- Middle one of three lenses that project a film picture in a cheap bedroom projector.
- Job: a weak positive lens, focal length about 71 mm, curved toward the film.
- Sits in a 13.9 mm bore and must be centred within 0.1 mm.
- Held by its rim between two spacer rings whose faces are 1.1 mm apart. The ring on the film side has a 10.6 mm opening, the other 9 mm.
- Light passes through the middle 8.4 mm.
- The next lens on the film side lies 1.5 mm away at the rim and is hollow toward this one.
- Surroundings: up to about 60 °C, dry.
- 100,000 a year.

At this number and price the lens is moulded, and acrylic is clear enough and stands 60 °C.

One curved face gives all the power needed. With an index of 1.49, a radius of 35 mm gives 35 / 0.49 = 71 mm. The other face is flat, which leaves only one curved insert to polish. The curve covers the 8.4 mm that the light uses and rises just 0.25 mm, far from the next lens.

Round it runs a flat flange, 1.1 mm thick, so the spacers clamp flat faces and set the lens square. The diameter is 13.8 mm. Moulded to 0.02 mm, it has about 0.05 mm of play on the radius, half of what is allowed.

The gate enters on a flat cut 0.3 mm into the rim. Its stub then stays inside the circle and cannot push the lens off centre.

The model, in CadQuery:

```python
"""Collimating lens."""

import math
import cadquery as cq

COLLIMATING = (35, 4.2, 1.1)
COLLIMATING_R = 6.9
GATE_FLAT = 0.3


def lens(radius, lower_r, lower_a, flange):
    """A lens that stands on its flat flange; a flat on the rim keeps the gate's stub off the seat."""
    sag = lower_r - math.sqrt(lower_r**2 - lower_a**2)
    mid = (lower_a / 2, lower_r - sag - math.sqrt(lower_r**2 - (lower_a / 2) ** 2))
    body = (
        cq.Workplane("XZ")
        .moveTo(0, -sag)
        .threePointArc(mid, (lower_a, 0))
        .lineTo(radius, 0)
        .lineTo(radius, flange)
        .lineTo(0, flange)
        .close()
        .revolve(360, (0, 0, 0), (0, 1, 0))
    )
    gate = (
        cq.Workplane("YZ")
        .workplane(offset=radius - GATE_FLAT)
        .rect(2 * radius, 2 * radius)
        .extrude(radius)
    )
    return body.cut(gate)


result = lens(COLLIMATING_R, *COLLIMATING)
```
